A 20 kg lamp head turns on a fixed vertical post, and this part holds the head's two ball bearings, each 25 × 47 × 12 mm, with C4 clearance. Their inner rings are clamped on the post in a stack 36 mm long, with a 12 mm spacer between them. Taking the lower end of that stack as datum, the head's 10 mm thick floor has its underside 8 mm up, with a 58.1 mm hole and four M5 screws from above on a 35 mm radius, which reach 6 mm below the floor. A collar on the post stands 2 mm below the datum, and a 50 × 2.5 mm O-ring has to seal against it as the head turns. When the mast lies flat each bearing takes up to 0.8 kN. It works outdoors from −40 °C, 500 a year.

Both bearing seats have to be in line, which makes this a turned part, from 6061-T6 bar. A body 58 mm in diameter and 36 mm long has a seat at each end, 46.98 mm for a press fit on the outer rings. At −40 °C the aluminium grips them about 0.03 mm tighter, which is why the bearings need their C4 clearance. The shoulder between them is 12 mm long, the same as the spacer, so clamping the inner rings does not load the balls. It stands 2.5 mm inside the seats.

The flange, 84 mm across and 8 mm thick, lies under the floor, so the head's weight rests on it and does not hang on screws. Its four M5 threads go right through. Its lower face is flat from 48 mm outwards, and the O-ring, squeezed to 2 mm, runs on it. The housing is anodised with the fits masked.

The model, in CadQuery:

```python
"""Pan housing."""

from math import cos, radians, sin
import cadquery as cq


def ring(radius, angles):
    return [(radius * cos(radians(a)), radius * sin(radians(a))) for a in angles]


BEARING_D, BEARING_W = 47, 12  # 6005
PAN_D, PAN_L, PAN_FLANGE, PAN_FLANGE_T = 58, 36, 84, 8
PAN_SCREWS = ring(35, (45, 135, 225, 315))


def turned(points):
    """A solid of revolution about z, from (diameter, z) corners."""
    return (
        cq.Workplane("XZ")
        .polyline([(d / 2, z) for d, z in points])
        .close()
        .revolve(360, (0, 0, 0), (0, 1, 0))
    )


def bored(outside, inside):
    return turned([*outside, *reversed(inside)])


PAN_OUT = [(PAN_FLANGE - 2, 0), (PAN_FLANGE, 1), (PAN_FLANGE, PAN_FLANGE_T), (PAN_D, PAN_FLANGE_T), (PAN_D, PAN_L - 1), (PAN_D - 2, PAN_L)]
PAN_SEAT = [(BEARING_D + 1, 0), (BEARING_D - 0.02, 0.5), (BEARING_D - 0.02, BEARING_W), (BEARING_D - 5, BEARING_W)]
PAN_IN = PAN_SEAT + [(d, PAN_L - z) for d, z in reversed(PAN_SEAT)]

screw_holes = cq.Workplane("XY").pushPoints(PAN_SCREWS).circle(5 / 2).extrude(PAN_FLANGE_T)

result = bored(PAN_OUT, PAN_IN).cut(screw_holes)
```
